On each road wheel axle of a small tracked robot, something must pass the outer nut's clamping force from the side plate to the wheel's bearing. The axle is 5.99 mm thick. Starting at the bearing's face, the plate's inner face is 7.5 mm away; the plate is 2 mm soft aluminium with a 6.2 mm hole. The bearing's fixed inner ring is 8.2 mm across and its turning outer ring begins at 8.6 mm. An M6 nut tightened to 3 N m clamps the stack with about 2,500 N, in mud and water. 600 a year.

The two ends want different sizes. At the bearing the sleeve may touch only the inner ring, so it is 8 mm across there. At the plate it should spread the load, so it grows to a 12 mm collar.

On the plate that lowers the pressure from 2,500 / 20 = 124 MPa, for a plain 8 mm end, to 2,500 / 83 = 30 MPa. It also gives the axle a wider foot against tilting. The narrow end itself carries 2,500 / 21 = 119 MPa, which 6061-T6 bears at less than half its yield.

It is turned from bar: 7.5 mm long, bore 6.1 mm to slide on the axle, collar 2 mm thick. A 45 degree cone joins the two diameters, so there is no sharp step under the collar.

The model, in CadQuery:

```python
"""Outer sleeve."""

import cadquery as cq

TRACK_X = 124.5
ROAD, END = 686, 608  # the sealed (2RS) bearings of the road wheels, and of the end wheels, which meet a wall first
HUB_W = 24
HULL_X = 103
PLATE_T = 2
INNER_X = HULL_X + PLATE_T
SHOULDER_D = {ROAD: 8, END: 10}
COLLAR_D, COLLAR_L = 12, 2  # of the outer sleeves
SHOULDER_L = TRACK_X - HUB_W / 2 - INNER_X
SLEEVE_BORE = {ROAD: 6.1, END: 8.1}
size = ROAD

r, bore, collar = SHOULDER_D[size] / 2, SLEEVE_BORE[size] / 2, COLLAR_D / 2
sleeve = (
    cq.Workplane("XZ")
    .polyline([
        (bore, 0),
        (r, 0),
        (r, SHOULDER_L - COLLAR_L - (collar - r)),
        (collar, SHOULDER_L - COLLAR_L),
        (collar, SHOULDER_L),
        (bore, SHOULDER_L),
    ])
    .close()
    .revolve(360, (0, 0, 0), (0, 1, 0))
)

result = sleeve
```
